The end of each wheel beam opens into a round chamber over the steering bearing. You are designing the chamber's side wall. Take the steering axis and the top of the chamber's floor as datum.

The floor is a steel plate of 225 mm radius. The beam is a steel box 220 mm wide and 140 mm high; it stands on the floor and ends 172 mm from the axis. The wall is welded to both. A lid of 214 mm radius lies 142 mm above the floor, and its foam gasket, 415 mm inside and 425 mm outside diameter, is pressed to 2 mm on the wall's top edge. Inside, the heads of the bearing's screws reach out to 177 mm radius and need room for a socket.

The wall helps to carry 5.6 kN of wheel load from floor to beam. It works outdoors in sand and rain. Yearly need: 160.

A strip rolled to an open ring does this with no tooling. I use S235, 5 mm thick and 140 mm high, level with the beam, so the lid's gasket gets an even edge 5 mm wide.

The inside radius is 207 mm. That leaves 30 mm outside the screw heads for a socket, and puts the top edge under the gasket.

The ring covers 296 degrees. Its gap is 220 mm wide on the inside, so the two ends meet the beam's sides and can be welded there from outside. If the wall carries the whole wheel load into the beam through those two ends, the shear is 5,600 / (2 × 140 × 5) = 4 MPa. The load acts on the steering axis, about 178 mm from the ends, so it also bends them. They meet the beam's sides at 58 degrees, so only cos 58° = 0.53 of the pull in them acts along the beam, and the bending stress is 5,600 × 178 / (0.53 × 2 × 5 × 140² / 6) = 58 MPa. S235 yields at 235 MPa. Strength therefore doesn't set the thickness; weldability and the gasket's seat do.

The ends don't close the chamber by themselves. The beam's long edges are rounded to 9 mm, so each end leaves a notch up to 9 mm wide and deep under the gasket, and another at the floor. The foam can't fill them, and sand and rain would get in. So I have all four filled with weld when the wall is welded to the beam. A notch has a section of 9² × (1 − π/4) = 17 mm², about that of a fillet weld with a 4 mm throat (16 mm²), so one short run fills it. The upper two fillings carry the wall's top edge on across the beam's rounding, at least 5 mm wide, and are ground flush with wall and beam before the lid is fitted. That gives the gasket an unbroken seat. The model shows the strip before welding, with its ends cut square.

The model, in build123d:

```python
"""Drum shell."""

import math
from build123d import *

BEAM = (140, 220, 6, 9)
DRUM_R = 212
DRUM_T = 5
DRUM_ARC = 360 - 2 * math.degrees(math.asin(BEAM[1] / 2 / (DRUM_R - DRUM_T)))  # weld fills the notches at the beam's rounded edges, ground flush on top
radius = DRUM_R - DRUM_T
t = DRUM_T
height = BEAM[0]
arc = DRUM_ARC

with BuildPart() as strip:
    with BuildSketch(Plane.XZ.rotated((0, 0, -arc / 2))):
        with Locations((radius, 0)):
            Rectangle(t, height, align=(Align.MIN, Align.MIN))
    revolve(axis=Axis.Z, revolution_arc=arc)

result = strip.part
```
